A hand-worked switch must hold firmly at off and never rest with its contacts barely touching. One of these parts at each end of the rotor works against two opposed sprung rollers.
- Rollers: 8 mm diameter, on a line through the axis, 48 degrees up from the blades' front at off. Springs of 53 N/mm give 100 N at off; 260 N is the limit.
- Travel is 45 degrees each way. Contacts are fully spread at 32. Released before that, the switch returns to off; released late, it goes home.
- Roller forks: legs 7 mm apart, reaching to 15 mm from the axis at off.
- Rotor end: a plastic cross 21.8 mm across. Its four flutes, of 11.6 mm radius, are centred 19.7 mm from the axis, at 45 and 130 degrees either side of the blades' front.
- Housing recess: 10.5 mm deep. Stop shoulders, at radii of 19.7 to 24.5 mm, lie 57 degrees either side of the line square to the rollers.
- Stops take 24 N m.
- 40,000 a year.

Rollers under 260 N need a hard track, and the profile and the cross-shaped hole both run straight through. That suits pressed and sintered steel, hardened afterwards.

Each roller has a notch at off, then a rise to a crest at 34.5 degrees. Released before full spread, the switch is thrown back; well past the crest, it is pulled home; between, it may rest with full contact force. The springs allow (260 - 100) / 53 = 3 mm of roller lift, and the track uses it.

The rim is 6.6 mm thick, to run between the fork's legs. The hub is 10.2 mm long, which spreads the torque over half as much plastic again. At 28 mm in diameter it stays inside the legs' tips. The hole has 0.05 mm of clearance, and the uneven flutes keep the cam from going on back to front. They do not keep it from being turned over, which would put its notches 84 degrees off. So it must be fitted with the rotor at off: there the lugs of a turned-over cam strike the housing beside the recess and it cannot go in.

Two lugs, 24 degrees wide and 24 mm in radius, meet the stops at 45 degrees. Sharing 24 N m at a mean radius of 21.9 mm, each takes about 550 N.

CAD program (FreeCAD, mm):

```python
"""Detent cam."""

import math
import FreeCAD as App
import Part
from FreeCAD import Vector

FIT = 0.1
KEY_FIT = 0.05
DETENT_AT = 48
CAM_T, CAM_HUB, CAM_HUB_T, CAM_LUG, LUG_ANGLE = 6.6, 28, 10.2, 24, 12
CAM_NOTCH, CAM_CREST = (14.2, 0, 1.5), (19.2, 34.5, 1)
CAM_TRACK = [(17.8, 10, 1), (18.7, 22, 15), CAM_CREST, (18.5, 44, 11), (16.2, 58, 3)]
CAM_ROOT = 15.5  # at the foot of the stop lugs
SLEEVE_D = 25
SLEEVE_T = 1.5
LONG_FLUTE = (10, 19.7, (45, 130, -130, -45))  # radius, its centre's distance from the axis, and directions


def polar(r, angle):
    return r * math.cos(math.radians(angle)), r * math.sin(math.radians(angle))


def mirrored(corners, sx=-1, sy=1):
    """Half an outline, closed by its mirror image."""
    return corners + [(sx * x, sy * y, r) for x, y, r in reversed(corners)]


def outline(corners):
    """A face through corners (x, y, radius)."""
    points = [Vector(x, y, 0) for x, y, r in corners]
    arcs = []
    for i, (x, y, r) in enumerate(corners):
        point = points[i]
        back = (points[i - 1] - point).normalize()
        ahead = (points[(i + 1) % len(points)] - point).normalize()
        half_angle = back.getAngle(ahead) / 2
        length = r / math.tan(half_angle)
        middle = point + (back + ahead).normalize() * (r / math.sin(half_angle) - r)
        arcs.append((point + back * length, middle, point + ahead * length))
    edges = []
    for i, (start, middle, end) in enumerate(arcs):
        edges.append(Part.LineSegment(arcs[i - 1][2], start).toShape())
        edges.append(Part.Arc(start, middle, end).toShape())
    return Part.Face(Part.Wire(edges))


def cross(grow=0, d=SLEEVE_D - 2 * SLEEVE_T, flute=LONG_FLUTE):
    """The cross of the rotor's ends and of the cam's hole, grown all round; X is toward the blades' front.
    The rear arm is the widest, so the cam cannot go on back to front, though it can be turned over."""
    radius, centre, turns = flute
    rim = d / 2 + grow
    hollow = radius + SLEEVE_T - grow
    corner = 0.8
    # angle between a flute's direction and the centres of its rounded corners
    a, b = rim - corner, hollow + corner
    lean = math.degrees(math.acos((a**2 + centre**2 - b**2) / (2 * a * centre)))

    edges = []
    for turn, following in zip(turns, turns[1:] + turns[:1]):
        flute_centre = Vector(*polar(centre, turn))
        corners = []
        for angle in (turn - lean, turn + lean):
            middle = Vector(*polar(a, angle))
            outer = Vector(*polar(rim, angle))
            inner = middle + (flute_centre - middle).normalize() * corner
            crown = middle + (outer + inner - middle * 2).normalize() * corner
            corners.append((outer, crown, inner))
        (outer_1, crown_1, inner_1), (outer_2, crown_2, inner_2) = corners
        bottom = Vector(*polar(centre - hollow, turn))
        between = Vector(*polar(rim, turn + (following - turn) % 360 / 2))
        next_outer = Vector(*polar(rim, following - lean))
        edges.append(Part.Arc(outer_1, crown_1, inner_1).toShape())
        edges.append(Part.Arc(inner_1, bottom, inner_2).toShape())
        edges.append(Part.Arc(inner_2, crown_2, outer_2).toShape())
        edges.append(Part.Arc(outer_2, between, next_outer).toShape())
    return Part.Face(Part.Wire(edges))


def cam_outline():
    """A notch toward each roller, and two stop lugs between them."""
    quarter = [*CAM_TRACK, (CAM_ROOT, 90 - LUG_ANGLE, 1.5), (CAM_LUG, 90 - LUG_ANGLE, 1)]
    half = [CAM_NOTCH] + mirrored([(*polar(r, angle), corner) for r, angle, corner in quarter])
    face = outline(half + [(-x, -y, r) for x, y, r in half])
    return face.rotated(Vector(0, 0, 0), Vector(0, 0, 1), DETENT_AT)


cam = cam_outline().translated(Vector(0, 0, -CAM_T / 2)).extrude(Vector(0, 0, CAM_T))
hub = Part.makeCylinder(CAM_HUB / 2, CAM_HUB_T, Vector(0, 0, -CAM_HUB_T / 2))
cam = cam.fuse(hub).removeSplitter()

# where the hub meets the cam's two sides
hub_feet = [
    e for e in cam.Edges
    if isinstance(e.Curve, Part.Circle)
    and abs(e.Curve.Radius - CAM_HUB / 2) < 1e-4
    and abs(abs(e.CenterOfMass.z) - CAM_T / 2) < 1e-4
]
cam = cam.makeFillet(0.5, hub_feet)

hole = cross(KEY_FIT - FIT).translated(Vector(0, 0, -CAM_HUB_T)).extrude(Vector(0, 0, 2 * CAM_HUB_T))
cam = cam.cut(hole)

result = cam
Part.show(result)
```
